- Closes one end of a linear stage, stops a runaway carriage and anchors a taut cover.
- Datum: middle of the lower edge of the base's end face; x outward, z up.
- Base end: 115 wide, 68 high. M5 threads at (y ±47, z 52), (±44, 9) and (0, 9). Two 4 mm dowels at (±26.5, 7) stand out 6 mm; their pitch may err by 0.04 mm.
- Two rubber buffers on M6 studs 9 mm long, at (±25, 79), point inward. A runaway presses the pair with 5.8 kN on average.
- A cover block, 114 wide, has its underside at z 98 and its outer end at x 4. Five M3 screws at y 0, ±20, ±40 and z 104 draw it outward with 500 N in all.
- Room: nothing inward of x 0 except the buffers; out to x 20; below z 118, where the payload passes.
- Screw heads must not stand out. 800 a year.

The buffers sit 27 mm above the upper screws, so a runaway bends the plate. The bending moment is 5.8 kN × 27 mm = 157 N m. Across 96 mm of net width and 16 mm of thickness this gives 157,000 / 4,096 = 38 MPa on average. Rubber pushes harder as it folds; at twice the average the stress is 77 MPa, still low for 6061-T6. The plate then levers about its lower edge, and each of the two upper screws takes 11.6 kN × 79 / 52 / 2 = 8.8 kN. That is above the 8.2 kN proof load of an M5 screw of class 8.8, so these screws must be of class 12.9, which bears 13.8 kN. The plate is milled from both faces.

Above z 98 the inner 6 mm is cut away. The step supports the cover block, and the 10 mm lip beyond it leaves a 2 mm gap through which the block is drawn. The plate ends at z 112, below the payload.

M5 heads sink 5.5 mm and M3 heads 3.5 mm, so the outside is flush. One dowel enters a reamed hole. The other enters a slot 1 mm longer than wide that points at the first, so an error in pitch does not bind. The M6 threads are 10.5 mm deep and stay blind; with the drill's run-out they take 13.4 of the 16 mm.

The part in build123d (millimetres):

```python
"""End plate. x = 0 lies against the base; the step carries the cover block."""

import math
from collections import namedtuple
from build123d import *

PITCH = {2.5: 0.45, 3: 0.5, 4: 0.7, 5: 0.8, 6: 1, 8: 1, 12: 1}
CLEAR = {2.5: 2.7, 3: 3.4, 4: 4.3, 5: 5.5}
MOUTH, DRILL_POINT, REAM_STOCK = 0.3, 140, 0.2
Tapped = namedtuple("Tapped", "d depth")
Reamed = namedtuple("Reamed", "d depth")
Sunk = namedtuple("Sunk", "d head_d head_depth")
DOWEL_FLOAT, DOWEL_PLAY = 1, 0.02  # along the slot, and across it
Slotted = namedtuple("Slotted", "d depth along play", defaults=[DOWEL_PLAY])
WIDTH = 115
SIDE = WIDTH / 2
END_T, END_H, END_LIP, END_STEP, END_CHAMFER = 16, 112, 10, 98, 3
END_SCREWS = [(-47, 52), (47, 52), (-44, 9), (0, 9), (44, 9)]
END_SCREW_HOLE = Sunk(CLEAR[5], 9.5, 5.5)
END_DOWELS, END_DOWEL_HOLE = [(-26.5, 7), (26.5, 7)], Reamed(4, 6.5)
END_DOWEL_SLOT = Slotted(*END_DOWEL_HOLE, (0, 1, 0))
BUFFER_Y = 25
BUFFER_Z = 79
BUFFER_TAP = Tapped(6, 10.5)
BUFFERS = [(-BUFFER_Y, BUFFER_Z), (BUFFER_Y, BUFFER_Z)]
COVER_SCREW_PITCH = 20
PULL_YS, PULL_Z = [(k - 2) * COVER_SCREW_PITCH for k in range(5)], 104
PULL_HOLE = Sunk(CLEAR[3], 6.2, 3.5)


def pilot(hole):
    """Diameter and full depth of the drill that goes before a tap or a reamer."""
    if isinstance(hole, Tapped):
        return round(hole.d - PITCH[hole.d] + 0.001, 1 if hole.d > 3 else 2), hole.depth and hole.depth + 2 * PITCH[hole.d]
    return hole.d - REAM_STOCK, hole.depth + 1


def point_length(d):
    return d / 2 / math.tan(math.radians(DRILL_POINT / 2))


def turned(outline):
    """A solid about z from its (radius, z) outline."""
    with BuildPart(mode=Mode.PRIVATE) as part:
        with BuildSketch(Plane.XZ):
            Polygon(*outline, align=None)
        revolve(axis=Axis.Z)
    return part.part


def sink(hole, plane, places, through=None, mouth=MOUTH):
    """Cuts a hole feature into the part being built, against the plane's normal."""
    r = hole.d / 2
    if isinstance(hole, Sunk):
        outline = [(hole.head_d / 2 + mouth, 0), (hole.head_d / 2, -mouth), (hole.head_d / 2, -hole.head_depth), (r, -hole.head_depth), (r, -through), (0, -through)]
    elif hole.depth is None:
        outline = [(r + mouth, 0), (r, -mouth), (r, -through), (0, -through)]
    else:
        d, depth = pilot(hole)
        outline = [(r + mouth, 0), (r, -mouth), (r, -hole.depth), (d / 2, -hole.depth), (d / 2, -depth), (0, -depth - point_length(d))]
    cutter = turned([(0, 0), *outline])
    with Locations(*[Plane(origin=place, z_dir=plane.z_dir) for place in places]):
        add(cutter, mode=Mode.SUBTRACT)


def dowel_slot(slot, plane, place):
    """Cuts a dowel's slot, with its lead-in, into the part being built, against the plane's normal."""
    width = slot.d + slot.play
    with BuildPart(mode=Mode.PRIVATE) as cutter:
        with BuildSketch():
            SlotCenterToCenter(DOWEL_FLOAT, width)
        extrude(amount=-slot.depth)
        with BuildSketch():
            SlotCenterToCenter(DOWEL_FLOAT, width + 2 * MOUTH)
        extrude(amount=-MOUTH, taper=45)
    with Locations(Plane(origin=place, x_dir=slot.along, z_dir=plane.z_dir)):
        add(cutter.part, mode=Mode.SUBTRACT)


RIGHT = Plane.YZ
LEFT = Plane.ZY


def end_outline(height):
    return [(-SIDE, 0), (SIDE, 0), (SIDE, height - END_CHAMFER), (SIDE - END_CHAMFER, height), (END_CHAMFER - SIDE, height), (-SIDE, height - END_CHAMFER)]


with BuildPart() as plate:
    with BuildSketch(Plane.YZ):
        Polygon(*end_outline(END_STEP), align=None)
    extrude(amount=END_T - END_LIP)
    with BuildSketch(Plane.YZ.offset(END_T - END_LIP)):
        Polygon(*end_outline(END_H), align=None)
    extrude(amount=END_LIP)
    sink(END_SCREW_HOLE, RIGHT, [(END_T, y, z) for y, z in END_SCREWS], through=END_T)
    sink(PULL_HOLE, RIGHT, [(END_T, y, PULL_Z) for y in PULL_YS], through=END_LIP)
    sink(END_DOWEL_HOLE, LEFT, [(0, *END_DOWELS[0])])
    dowel_slot(END_DOWEL_SLOT, LEFT, (0, *END_DOWELS[1]))
    sink(BUFFER_TAP, LEFT, [(0, y, z) for y, z in BUFFERS])

result = plate.part
```
